Crews read a sealed transformer's oil gauge from outside by a red marker, 13 mm across, which needs a clear, gas-tight cover that stands in sun and rain at −25 to +40 °C, over oil of up to 100 °C. Heights are from the gauge body's 44 mm collar: a spigot 31.5 mm across rises to 19 mm and carries an O-ring of 2.9 mm cord at 13.5 mm, on a groove floor 27.4 mm across, and the marker reaches 53 mm at most. The spigot's front has a blind radial M4 thread at 7 mm for a screw with a 9 mm washer; inside, the gas swings between about 30 kPa below and 27 kPa above the air outside, and 1,500 are made a year.

The marker must be seen from the side and above, so the whole cover is one clear cup, injection moulded in copolyester in a polished mould. How it stands the heat over 100 °C oil is still to be tested.

At the O-ring the bore is 32 mm. That leaves 2.3 mm for the 2.9 mm cord, a squeeze of about a fifth. A chamfer at the mouth leads the ring in. The screw hole lies below the ring, outside the sealed room, so it needs no seal of its own. But the ring crosses it as the dome is pushed on, squeezed by about 0.5 mm, and a sharp inner edge could nick it. So that edge has a 0.5 mm round. It is cut smooth after moulding, since a ridge on the core to form it would catch as the core draws out.

Pressure is a light load. The gas lifts the dome with 0.027 × π/4 × 32² = 22 N, which one M4 screw holds. Hoop stress is 0.027 × 16/2.7 = 0.16 MPa. The wall, 2.7 to 2.9 mm above the chamfer, is therefore thicker than the pressure asks for.

Inside, 16 mm stays free above the marker. The crown is 3 mm thick and domed by 6 mm, so rain runs off it.

The part in OpenSCAD (millimetres):

```openscad
// Gauge dome.

$fn = 96;

DRAFT = 1;
DEEP_DRAFT = 1.2;
DOME_RISE = 6;
DOME_CROWN_T = 3;
GAUGE_COLLAR_H = 5;
GAUGE_SPIGOT_D = 32;
GAUGE_SCREW_Z = 12;
GAUGE_RING_Z = 18.5;
DOME_D = 38;
DOME_TOP_D = 35.5;
DOME_H = 72;
DOME_SCREW_M = 4;
DOME_SPOT = 18.5;
HOLE_ROUND = 0.5;  // on the screw hole's inner edge, for the O-ring that crosses it
CLEAR = [[4, 4.5], [5, 5.5], [6, 6.6], [8, 9], [10, 11], [12, 13]];
eps = 0.01;

// What a drafted face gains over this height.
function lean(height, angle = DRAFT) = height * tan(angle);

// Points on an arc about c, from angle a to angle b.
function arc(c, r, a, b, first = 0, steps = 24) =
    [for (i = [first:steps]) let (t = a + (b - a) * i / steps) c + r * [cos(t), sin(t)]];

// A clearance hole through a cap's front wall, and the flat for the screw's head.
module screw_seat(m, spot, bore, z) {
    hole = lookup(m, CLEAR) / 2;
    flat = m + 0.75;
    depth = spot - bore + 1;
    translate([0, -spot, z]) rotate([90, 0, 0]) {
        translate([0, 0, -depth])
            cylinder(h = depth + eps, r1 = hole - lean(depth), r2 = hole + lean(eps));
        cylinder(h = 6, r1 = flat, r2 = flat + lean(6));
    }
}

// The half section of a drafted cap, or of the room in it, under a crown that rises so far to its middle.
module crowned(mouth_r, top_r, height, rise, edge_r) {
    crown_r = (top_r * top_r + rise * rise) / (2 * rise);
    crown_c = [0, height - crown_r];
    side = atan((mouth_r - top_r) / (height - rise));

    // The edge's arc touches both the drafted side and the crown.
    across = mouth_r * cos(side) - crown_c[1] * sin(side) - edge_r;
    along = sqrt(pow(crown_r - edge_r, 2) - across * across);
    edge_c = crown_c + across * [cos(side), sin(side)] + along * [-sin(side), cos(side)];
    meet = side + atan2(along, across);

    polygon(concat(
        [[0, 0], [mouth_r, 0]],
        arc(edge_c, edge_r, side, meet),
        arc(crown_c, crown_r, meet, 90, first = 1)
    ));
}

module dome_screw_seat() {
    screw_seat(DOME_SCREW_M, DOME_SPOT, GAUGE_SPIGOT_D / 2, GAUGE_SCREW_Z - GAUGE_COLLAR_H);
}

mouth = GAUGE_SPIGOT_D / 2 + lean(GAUGE_RING_Z - GAUGE_COLLAR_H, DEEP_DRAFT);
crown = DOME_H - DOME_CROWN_T;

// What the round on the screw hole's inner edge takes away, all along the bore; cut after moulding.
module hole_round() {
    hole = lookup(DOME_SCREW_M, CLEAR) / 2 - lean(DOME_SPOT - GAUGE_SPIGOT_D / 2);
    z = GAUGE_SCREW_Z - GAUGE_COLLAR_H;
    slope = lean(crown, DEEP_DRAFT) / (crown - DOME_RISE + 1.5);
    n = 48;
    turns = [for (i = [0:n - 1]) 360 * i / n];

    // Radius about the hole's axis, and depth behind the bore's face.
    edge = arc([hole + HOLE_ROUND, HOLE_ROUND - eps], HOLE_ROUND, 180, 270, steps = 12);
    wide = hole + HOLE_ROUND;
    last = len(edge) + 1;

    // Rings of points from within the hole to within the room.
    points = concat(
        [for (a = turns) [hole * cos(a), -GAUGE_SPIGOT_D / 2 - 1, z + hole * sin(a)]],
        [for (p = edge, a = turns) let (x = p[0] * cos(a), h = z + p[0] * sin(a))
            [x, -sqrt(pow(mouth - slope * h + p[1], 2) - x * x), h]],
        [for (a = turns) [wide * cos(a), 2 - GAUGE_SPIGOT_D / 2, z + wide * sin(a)]]
    );
    faces = concat(
        [[for (i = [n - 1:-1:0]) i]],
        [for (k = [0:last - 1], i = [0:n - 1]) let (a = k * n + i, b = k * n + (i + 1) % n)
            each [[a, b, b + n], [a, b + n, a + n]]],
        [[for (i = [0:n - 1]) last * n + i]]
    );
    polyhedron(points = points, faces = faces);
}

difference() {
    rotate_extrude() crowned(DOME_D / 2, DOME_TOP_D / 2, DOME_H, DOME_RISE, 8);
    rotate_extrude() crowned(mouth, mouth - lean(crown, DEEP_DRAFT), crown, DOME_RISE - 1.5, 5);
    // leads the O-ring in
    translate([0, 0, -eps])
        cylinder(h = 3 + eps, r1 = mouth + 0.5 + eps / 3, r2 = mouth - 0.5);
    dome_screw_seat();
    hole_round();
}
```
